We need the back plate for a holding magnet on a wall-climbing robot. The magnet is a row of three blocks, 136 mm long and 136 mm wide overall: a 52 mm north pole, a 32 mm middle block magnetised along the row, and a 52 mm south pole. The middle block already turns most of the flux towards the wall. Your plate closes what still leaks from the back.

Datum is the rim of the aluminium can that holds the row. The blocks' backs lie 2.5 mm below it. The can's pocket is 136.4 mm square with 4.2 mm corner radii. Nothing may stand above the rim, and epoxy must cover the plate.

It is lowered onto the blocks in a screw jig and potted there for good. Damp may reach it before potting. Robots built: 100 a year, with two of these in each.

This plate has to conduct flux, so it must be a soft magnetic steel; S235 is enough. The middle block steers most of the flux forwards, but the leak left for the back is not small. With N50H blocks (1.4 T), a pole's own back face gives 0.70 T at its middle; its front face takes off 0.24 T and the near end of the middle block 0.11 T, and the far faces add 0.06 T. That leaves 0.41 T, and the mean over the pole is about 0.4 T with the wall in front. At 1.8 T, 2 mm of steel carries what a mean field of 1.8 × 2 / 52 = 0.07 T brings out of one pole.

So the plate as drawn saturates. Steel that closes the back also draws about twice the field that leaves it bare, 0.8 T, so this plate closes less than a tenth of the leak. Closing it all takes at least 0.8 × 52 / 1.8 = 23 mm of steel, and 21 mm more depth above the blocks.

The robot has no such room: side plates and gearbox begin 1.5 mm above the rim, and the can clears the wall by only 8.7 mm. Thinner blocks would cost grip. So no plate that the brief allows closes the back, and that need is not met. The lead engineer has to choose before the plate is made. Either the leak stays: then this 2 mm plate goes in, the grip must be proved with the back all but open, and the gearbox's steel gears stand in the stray field. Or the frame goes up by 21 mm for a 23 mm plate, on wheels 42 mm larger in diameter, with a deeper can, and with the casters and the tail magnet packed down to match. A field calculation must then confirm the thickness. Grip, drive torque and weight must be checked again, as each plate gains 3 kg, and climbing on the larger wheels takes 89 × 262 / 220 = 106 N m of each drive's rated 115 N m before that weight is added. The program has the 2 mm plate, for the present can.

Two millimetres is what the present depth takes: it leaves 0.5 mm below the rim for the epoxy. The plate covers the whole row, 136 × 136 mm, so no pole edge is left open. That gives 0.2 mm of room to the pocket on every side. Its corners have a 4 mm radius, to follow the pocket's 4.2 mm.

It is laser-cut flat and zinc plated against damp. There are no holes: the magnets pull it down and the potting keeps it there, and a hole would only narrow the path for the flux.

CAD program (build123d, mm):

```python
"""Magnet yoke. z = 0 is its underside, which lies on the blocks' backs, 2.5 mm below the can's rim."""

from collections import namedtuple
from build123d import *

plate_y = 44
plate_t = 10
Magnets = namedtuple("Magnets", "x pole_l middle_l w t screw_y")
pod_magnets = Magnets(x=12, pole_l=52, middle_l=32, w=136, t=36, screw_y=plate_y + plate_t / 2)
magnet_r = 4
yoke_t = 2


def pm(size):
    return -size, size


def block(xs, ys, zs, r=0, along=Axis.Z, mode=Mode.ADD):
    """A block between limits; r rounds its edges along an axis."""
    low, high = zip(*map(sorted, (xs, ys, zs)))
    solid = Solid.make_box(*(b - a for a, b in zip(low, high)), Plane(low))
    add(solid.fillet(r, solid.edges().filter_by(along)) if r else solid, mode=mode)


def row_half(size):
    return size.middle_l / 2 + size.pole_l


size = pod_magnets

with BuildPart() as yoke:
    block(pm(row_half(size)), pm(size.w / 2), (0, yoke_t), r=magnet_r)

result = yoke.part
```
